- One of two vertical shafts, 160 mm apart, on which a sprung drive-wheel carrier slides in a warehouse vehicle.
- Datum: underside of the steel yoke that holds the top end, in a 20 mm bore 8.5 mm deep. A screw can come down through the yoke.
- The aluminium carrier has two bronze bushes of 20.03 mm bore. At mid-travel the upper bush's flange face is 71 mm below the datum and the lower one's is 177 mm below.
- Travel is ±10 mm; upward travel must end on something solid.
- A steel foot with a 20 mm bore steadies the lower end, from 189 to 197 mm below the datum. Nothing may hang lower than 200 mm.
- Wheel traction of 530 N, acting 229 mm below the datum, is shared by the two shafts.
- Dust and floor dirt; 800 a year.

Bronze bushes want a hard, smooth partner, so the shaft is turned from C45, ground and hard-chromed.

The running diameter is 19.85 mm, which gives 0.18 mm of play. The carrier's aluminium grows more than the steel yoke: over 160 mm and 30 K that is about 0.05 mm, and the rest covers errors in the pitch of the bores.

A 19.96 mm spigot, 8 mm long, locates the top, and an M8 thread in its end takes the screw through the yoke. Below it a 25 mm collar runs down to 61 mm. Its shoulder is 10 mm above the bush flange at mid-travel, so it is the upper stop and needs no extra part.

The shaft ends 198 mm down, just through the foot. Held at both ends, it sees about 13 N m with the carrier at the top of its travel, or 17 MPa.

The part in CadQuery (millimetres):

```python
"""Slide shaft."""

import cadquery as cq

thick = 7.94
base_z, shelf_z = 40, 253  # underside of the base plate, top of the lift plate
web_top = shelf_z - thick
guide_d = 20
bush_flange = (36, 3)
slip = 0.04  # off a shaft that slides or locates
wheel_d = 150
axle_z = wheel_d / 2
tower_top = 80
spring_travel = 10  # each way
slide_d, slide_collar, slide_spigot = 19.85, 25, 8  # the play takes up the pitch of the two shafts, warm or cold
yoke_t = 16
yoke_z = web_top - yoke_t - axle_z
PITCH = {3: 0.5, 4: 0.7, 5: 0.8, 6: 1, 8: 1.25, 10: 1.5, 12: 1.75}


def turned(*points):
    """A solid of revolution about z from (diameter, z) points."""
    return (
        cq.Workplane("XZ")
        .polyline([(d / 2, z) for d, z in points])
        .close()
        .revolve(360, (0, 0), (0, 1))
    )


def blind_thread(size, depth, drilled=None):
    """A tapped hole below z = 0, with the tap drill running on past it."""
    core, drilled = size - PITCH[size], drilled or depth + 3 * PITCH[size]
    return turned((0, 0), (size, 0), (size, -depth), (core, -depth), (core, -drilled), (0, -drilled - 0.18 * core))


def slide_outline(d=slide_d):
    """From the top, which sits in the yoke, to the end in the foot. The lower shoulder is the bump stop."""
    stop, end = tower_top + bush_flange[1] + spring_travel - yoke_z, base_z - thick - 1 - axle_z - yoke_z
    return [(guide_d - slip - 1, slide_spigot), (guide_d - slip, slide_spigot - 0.5), (guide_d - slip, 0), (slide_collar, 0), (slide_collar, stop), (d, stop), (d, end + 1), (slide_d - 2, end)]


outline = slide_outline()
shaft = turned((0, outline[0][1]), *outline, (0, outline[-1][1]))
shaft = shaft.cut(blind_thread(8, 16).translate((0, 0, slide_spigot)))

result = shaft
```
